- Carries the tyre of a floor robot's drive wheel and takes its torque: 0.65 N m at most, with about 20 N on the wheel.
- Datum: the shoulder of the gearbox shaft. From it a 7.7 mm shaft with two flats, 6 mm apart, runs 9 mm into the wheel. It tapers by 0.6° a side, to 7.51 mm and 5.81 mm across the flats at its end. A 2.9 mm screw goes into its end.
- The soft tyre is moulded on afterwards: 70 mm across and 20 mm wide, with its nearer face 4.2 mm from the datum toward the gearbox.
- The gearbox face is 5 mm from the datum. A boss on it, 5 mm across and 23.1 mm off the axis, sticks out 4.1 mm toward the wheel.
- Floor dirt and damp.
- 100,000 a year, two per robot.

Torque comes in through two small flats, so I check those first. Over 9 mm of length and 4.8 of width, 0.65 N m gives a peak pressure of about 19 MPa, roughly half of what ABS yields at. So ABS will do, and a TPE tyre bonds to it in the mould.

The hub is a 62 mm rim, 1.95 mm thick at the web and 1.65 mm at its edge toward the gearbox, on a 2 mm web, with a 12 mm boss round the shaft. The socket is only 0.06 mm over the shaft, so the wheel hardly rocks. The screw clamps the web to the shaft's end.

Six ribs of 1.6 mm carry the load from boss to rim. They stop 3.7 mm short of the gearbox's boss, which reaches into the hollow of the wheel.

The rim is 0.15 mm higher in radius at its middle. Both mould halves then release it, parting at the crown, under the tyre.

The model, in CadQuery:

```python
"""Wheel hub. The origin lies on the axis, in the rim's face away from the gearbox.
+z points toward the gearbox, and the datum, the shaft's shoulder, is at z = 15.8."""

from math import radians, tan
import cadquery as cq

DRAFT = 0.6
SCREW = {"pilot": 2.35, "boss": 6, "hole": 3.2, "depth": 9}        # thread-forming, 2.9
WHEEL_W = 20
RIM_D = 62

RIM_CROWN = [(RIM_D / 2 - 0.15, 0), (RIM_D / 2, WHEEL_W / 2), (RIM_D / 2 - 0.15, WHEEL_W)]


def inside_corner(edge):
    """Whether the edge lies at the foot, the ends or the top of a rib, or in a corner of the web."""
    box = edge.BoundingBox()
    if box.zmin < 4.7 or box.zmax > 13.1:
        return False
    return box.zmin < 6.9 or (box.zmin > 12.9 and edge.geomType() != "LINE")


def make_wheel_hub():
    web, inner, top = (4.8, 6.8), RIM_D / 2 - 2, 15.8
    depth = top - web[1]
    narrowing = depth * tan(radians(DRAFT))

    # rim, web and the drafted boss for the shaft
    hub = (
        cq.Workplane("XZ")
        .polyline(
            RIM_CROWN
            + [
                (inner + 0.2, WHEEL_W),
                (inner, web[1]),
                (6, web[1]),
                (6 - narrowing, top),
                (0, top),
                (0, web[0]),
                (inner, web[0]),
                (inner + 0.1, 0),
            ]
        )
        .close()
        .revolve(360, (0, 0), (0, 1))
    )

    ribs = (
        cq.Workplane("XY", origin=(0, 0, web[1]))
        .polarArray(inner / 2 + 3, 0, 360, 6)
        .rect(inner - 4, 1.6)
        .extrude(13 - web[1], taper=DRAFT)
    )
    hub = hub.union(ribs)
    hub = hub.edges().filter(inside_corner).fillet(1)

    # seat for the shaft with its two flats, narrowing toward the web
    bore = cq.Workplane(
        obj=cq.Solid.makeCone(7.76 / 2 - narrowing, 7.76 / 2, depth, cq.Vector(0, 0, web[1]))
    )
    flats = (
        cq.Workplane(cq.Plane(origin=(0, 0, top), xDir=(1, 0, 0), normal=(0, 0, -1)))
        .rect(6.06, 10)
        .extrude(depth, taper=DRAFT)
    )
    screw = cq.Workplane("XY", origin=(0, 0, web[0])).circle(SCREW["hole"] / 2).extrude(web[1] - web[0])
    return hub.cut(bore.intersect(flats)).cut(screw)


result = make_wheel_hub()
```
